Four of these join the pod of a racing quadcopter to its hub, and should keep some of the motors' vibration out of the pod.

Take the foot of the hub post as datum, z up, x outward. The post is a knurled metal spacer, 5 mm in diameter and 8 mm high, clamped between two hub plates that end at x = 4.5. It carries the clamping force. A smooth 5 mm rod runs along y, with its axis at x = 11, z = 6, and must not slide by itself. A flat pod plate is screwed to the rod's end, its face at y = 4 on two of the pieces and at y = −4 on the others; one shape must serve both. On two of the pieces a flat deck lies on the upper hub plate and reaches out over the rod, its underside at z = 11; the piece must stay below it.

If the aircraft lands on its top, the rod presses down with 32 N. 800 a year.

The post takes the clamping, so this piece can be soft. I mould it in polyurethane, which damps and also grips without glue.

Both bores are 4.7 mm and stretch over the 5 mm post and rod. The lug is 8.3 mm wide and symmetrical, so it presses 0.15 mm into the pod plate on either hand.

Between the plates it is 8 mm high. At x = 4.8, just past their ends, it steps up into an eye of 4.7 mm radius, which leaves 2.35 mm of wall round the rod. The eye's top, at 6 + 4.7 = 10.7 mm, stays under the deck. The back is rounded about the post.

With 32 N on a lever of 11 − 4.5 = 6.5 mm, the 8.3 x 8 mm section at the plates' edge sees 208/88 = 2.4 MPa, low for this material.

The mould opens along the rod's bore, and a side core forms the bore for the post.

CAD program (FreeCAD, mm):

```python
"""Corner lug. Turns the fixing through 90 degrees: upright insert between the hub plates, cross bore for the pod."""

import math

import FreeCAD as App
import Part
from FreeCAD import Vector

ARM_T = 8
LUG_X, LUG_Y = 40, 16
SQUEEZE = 0.15                      # by which polyurethane is drawn into each face that it grips
STANDOFF_D = 5
POD_W = 40
CROSS_X, CROSS_Z = 51, 6
LUG_W, LUG_EYE_R, LUG_STEP, LUG_CHAMFER = POD_W - 2 * (LUG_Y - SQUEEZE), 4.7, 4.8, 0.5   # the side plates squeeze the lugs' outer faces
LUG_BORE = STANDOFF_D - 2 * SQUEEZE   # stretched over the knurled insert and over the cross standoff


def outline(corners):
    """A polygon in the XZ plane through (x, z) or (x, z, radius), its corners rounded."""
    points = [Vector(c[0], 0, c[1]) for c in corners]
    edges = []
    ends = []
    for i, (x, z, *own) in enumerate(corners):
        p = points[i]
        if not own:
            ends.append((p, p, None))
            continue
        r = own[0]
        back = (points[i - 1] - p).normalize()
        ahead = (points[(i + 1) % len(points)] - p).normalize()
        angle = back.getAngle(ahead) / 2
        length = r / math.tan(angle)
        middle = p + (back + ahead).normalize() * (r / math.sin(angle) - r)
        ends.append((p + back * length, p + ahead * length, middle))
    for i, (start, end, middle) in enumerate(ends):
        edges.append(Part.LineSegment(ends[i - 1][1], start).toShape())
        if middle is not None:
            edges.append(Part.Arc(start, middle, end).toShape())
    return Part.Face(Part.Wire(edges))


reach, half = CROSS_X - LUG_X, LUG_W / 2
eye_top, eye_bottom, tip, blend = CROSS_Z + LUG_EYE_R, CROSS_Z - LUG_EYE_R, reach + LUG_EYE_R, LUG_EYE_R - 0.5
# The back end is drawn overlong and then cut round
side = [(-LUG_W, 0), (LUG_STEP, 0, 4), (reach - 3, eye_bottom, 4), (tip, eye_bottom, blend), (tip, eye_top, blend), (LUG_STEP + 1.5, eye_top, 1),
        (LUG_STEP, ARM_T), (-LUG_W, ARM_T)]

lug = outline(side).translated(Vector(0, -half, 0)).extrude(Vector(0, LUG_W, 0))
lug = lug.makeChamfer(LUG_CHAMFER, [e for e in lug.Edges if abs(abs(e.CenterOfMass.y) - half) < 1e-4])

back_end = Part.makeBox(2 * LUG_W, 2 * LUG_W, ARM_T + 2, Vector(-2 * LUG_W, -LUG_W, -1))
back_end = back_end.cut(Part.makeCylinder(half, ARM_T + 2, Vector(0, 0, -1)))
lug = lug.cut(back_end)

lug = lug.cut(Part.makeCylinder(LUG_BORE / 2, LUG_W + 2, Vector(reach, -half - 1, CROSS_Z), Vector(0, 1, 0)))
lug = lug.cut(Part.makeCylinder(LUG_BORE / 2, ARM_T + 2, Vector(0, 0, -1)))

result = lug.removeSplitter()
Part.show(result)
```
